- A fault current in a flat bronze strip must magnetise this part, which then pulls down a hinged steel armature and trips the breaker.
- Datum: the back face of the strip, on its centre line; z toward the armature.
- Strip: 39 mm wide, 4 mm thick, up to 130 °C. Two 4 mm rivets, 22 mm apart, hold the part against its back.
- Armature: 50 mm wide, 22 mm long; it closes on a plane at z 10. Its gap there is set between 2.6 and 6.1 mm.
- It must pull in at 3,500 A with the small gap and 7,000 A with the large one, against a spring of about 19 N on the same lever.
- That spring, 7.6 mm across, passes through the part on the centre line, 5 mm from the rivets' line.
- The chamber is 58 mm wide.
- 40,000 a year.

The flux has to pass round the strip and up to the armature at both edges, so the natural shape is a U with the strip lying in it. Low-carbon DC01 sheet magnetises easily and folds well in a progressive die; zinc keeps off rust.

The U is 44 mm wide inside, which leaves 2.5 mm between the strip and each leg. With 3 mm sheet it is 50 mm outside, the same as the armature. The legs end at z 10, where the armature closes.

At 22 mm long, each pole face is 66 mm². Leaving out leakage and the iron's own share, 3,500 A across two gaps of 2.6 mm gives 0.85 T, and 7,000 A across 6.1 mm gives 0.72 T. The poles stay below saturation, but beside the spring's hole the base has only 13.5 × 3 = 40.5 mm² of steel. There the same flux gives about 1.4 T and 1.2 T, and nearly 2 T and 1.7 T at the crest of a 50 Hz current of that rms value, so the base begins to saturate; leakage adds to this. Before that loss, the pull is about 38 N and 27 N against the 19 N spring. The spare is there for the losses left out; tests must show that it is enough.

The spring's hole is 8.5 mm, for 0.45 mm of clearance all round.

The part in CadQuery (millimetres):

```python
"""Magnet yoke. Here the back face of the strip lies at z 24, and the spring's axis at x 0, y 0."""

import cadquery as cq

SIDES = (-1, 1)
PAD = 28
HEATER_T = 4
HEATER_BACK = PAD - HEATER_T
ARMATURE = cq.Vector(-106, 44)
IRON, IRON_X, POLE_FACE, POLE_ARM, POLE_HALF = 3, 22, 34, 21, 11
MAGNET_RIVETS = [(s * 11, -80) for s in SIDES]
SPRING_U = ARMATURE.x + POLE_ARM


def block(half_x, half_y, z0, z1, radius):
    """Block with its two lower edges along Y rounded."""
    return (
        cq.Workplane("XY", origin=(0, 0, z0))
        .box(2 * half_x, 2 * half_y, z1 - z0, centered=(True, True, False))
        .edges("|Y and <Z")
        .fillet(radius)
    )


def channel(inside, floor, top, thickness, radius, half_width):
    """A U of sheet with its legs at both sides."""
    outer = block(inside + thickness, half_width, floor - thickness, top, radius + thickness)
    return outer.cut(block(inside, half_width, floor, top, radius))


def bore(diameter, points, d0, d1):
    return cq.Workplane("XY", origin=(0, 0, d0)).pushPoints(points).circle(diameter / 2).extrude(d1 - d0)


yoke = (
    channel(IRON_X, HEATER_BACK, POLE_FACE, IRON, 2, POLE_HALF)
    .cut(bore(4.2, [(x, u - SPRING_U) for x, u in MAGNET_RIVETS], HEATER_BACK - IRON, HEATER_BACK))
    .cut(bore(8.5, [(0, 0)], HEATER_BACK - IRON, HEATER_BACK))
)

result = yoke
```
